This is the outer skin of a freezer door, filled with rigid foam that bonds to it. The door is 616 mm wide, 46 mm deep and 1,402 mm high, with front corners of radius 15. Plastic caps form the last 11 mm at top and bottom; their 6 mm spigots sit 1.3 mm inside the door's outline.

From the front face and the door's centre, in mm:
- A frame for the gasket screws to the back at x = ±297, heights 0, ±310 and ±620, with 2.9 mm tapping screws. Its groove reaches out to x = ±285.
- Left edge, 4.2 mm tapping screws: handle 35 back at heights 232, 314 and 396; keeper 31 back at 71 and 85.
- A lock barrel, Ø16 with upright flats 13 apart, at x = -195, height 660.

The handle is pulled with up to 150 N. Surfaces are wiped with ethanol. 3,000 doors a year.

The foam makes a stiff sandwich, so the skin can be thin: 0.8 mm steel, powder coated for wiping. It leaves 0.5 mm of play round the caps' spigots.

One sheet, 1,380 mm high, forms front, sides and back edges. The front corners are wrapped to R15 on the brake. At the back, returns of 20 mm run inward to x = ±288. They give the gasket frame's screws steel to bite in, 9 mm from the edge, and stay 3 mm clear of its groove.

Top and bottom are left open for the caps, so there are no corners to weld and grind.

All holes are laser cut in the flat: 2.3 mm pilots in the returns, and 3.2 mm pilots in the left side for handle and keeper. The lock's hole has two flats, 0.1 mm clear of the barrel all round, so the barrel can't turn with the key.

The model, in FreeCAD:

```python
"""Door pan. Its front face is y = -58 and the door's centre x = 0, z = 1000; y runs to the back, z up."""

import math

import FreeCAD as App
import Part
from FreeCAD import Vector

UP = Vector(0, 0, 1)
BACK = Vector(0, 1, 0)
LEFT = Vector(-1, 0, 0)
THIN = 0.8
PLATE = 2
PILOT = 3.2
SMALL_PILOT = 2.3
HALF = 308
NOSE = 58
CORNER = 15  # outside radius of the door's upright front corners
REAR_X = 288
DOOR_Z = 1000
DOOR_H = 1402
DOOR_BACK = -12
CAP_H = 11
DOOR_LOW, DOOR_TOP = DOOR_Z - DOOR_H / 2, DOOR_Z + DOOR_H / 2
GASKET_W = 560  # along its middle
RETAINER_T, RETAINER_OUT, STILE_FIXINGS = 1.5, 17, (-620, -310, 0, 310, 620)  # the frame that holds liner and gasket, and its screws
HANDLE = (-42, 1314)
LOCK = (-195, 1660)
LOCK_D = 16
LOCK_FLAT = 13
KEEPER = (-46, 1093)

KEEPER_SCREWS = [Vector(-HALF - PLATE, -27, KEEPER[1] - v) for v in (8, 22)]
HANDLE_SCREWS = [Vector(-HALF - 2.85, HANDLE[0] + 19, HANDLE[1] + v) for v in (-82, 0, 82)]
RETAINER_SCREWS = [
    Vector(side * (GASKET_W / 2 + RETAINER_OUT), DOOR_BACK + RETAINER_T, DOOR_Z + v)
    for side in (-1, 1)
    for v in STILE_FIXINGS
]


def shape(*corners):
    """A polygon; a right-angled corner's third number is its radius."""
    points = [Vector(c[0], c[1], 0) for c in corners]
    bends = []
    for k, p in enumerate(points):
        r = corners[k][2] if len(corners[k]) == 3 else 0
        a = (points[k - 1] - p).normalize()
        b = (points[(k + 1) % len(points)] - p).normalize()
        middle = p + (a + b) * (r * (1 - math.sqrt(0.5)))
        bends.append((r, p + a * r, middle, p + b * r))
    edges = []
    for k, (r, start, middle, end) in enumerate(bends):
        edges.append(Part.LineSegment(bends[k - 1][3], start).toShape())
        if r:
            edges.append(Part.Arc(start, middle, end).toShape())
    return Part.Face(Part.Wire(edges))


def fold(inset):
    """One side of the bent sheet's section, that far in from its outside."""
    x, back, front = HALF - inset, DOOR_BACK - inset, -NOSE + inset
    bend, r = 2 * THIN - inset, CORNER - inset
    return [(-REAR_X, back), (-x, back, bend), (-x, front, r), (x, front, r), (x, back, bend), (REAR_X, back)]


def holes(d, points, way, depth=6):
    """Drills for screws whose heads face that way."""
    return [Part.makeCylinder(d / 2, depth, p, way * -1) for p in points]


def lock_hole(grow):
    """A round hole with two upright flats, through the front."""
    x, z = LOCK
    start, depth = -NOSE - 1, THIN + 2
    width, height = LOCK_FLAT + 2 * grow, 2 * LOCK_D
    barrel = Part.makeCylinder(LOCK_D / 2 + grow, depth, Vector(x, start, z), BACK)
    flats = Part.makeBox(width, depth, height, Vector(x - width / 2, start, z - height / 2))
    return barrel.common(flats)


section = shape(*fold(0), *fold(THIN)[::-1])
section.translate(UP * (DOOR_LOW + CAP_H))
pan = section.extrude(UP * (DOOR_TOP - DOOR_LOW - 2 * CAP_H))
pan = pan.cut(lock_hole(0.1))
pan = pan.cut(holes(PILOT, HANDLE_SCREWS + KEEPER_SCREWS, LEFT))
pan = pan.cut(holes(SMALL_PILOT, RETAINER_SCREWS, BACK))

result = pan
Part.show(result)
```
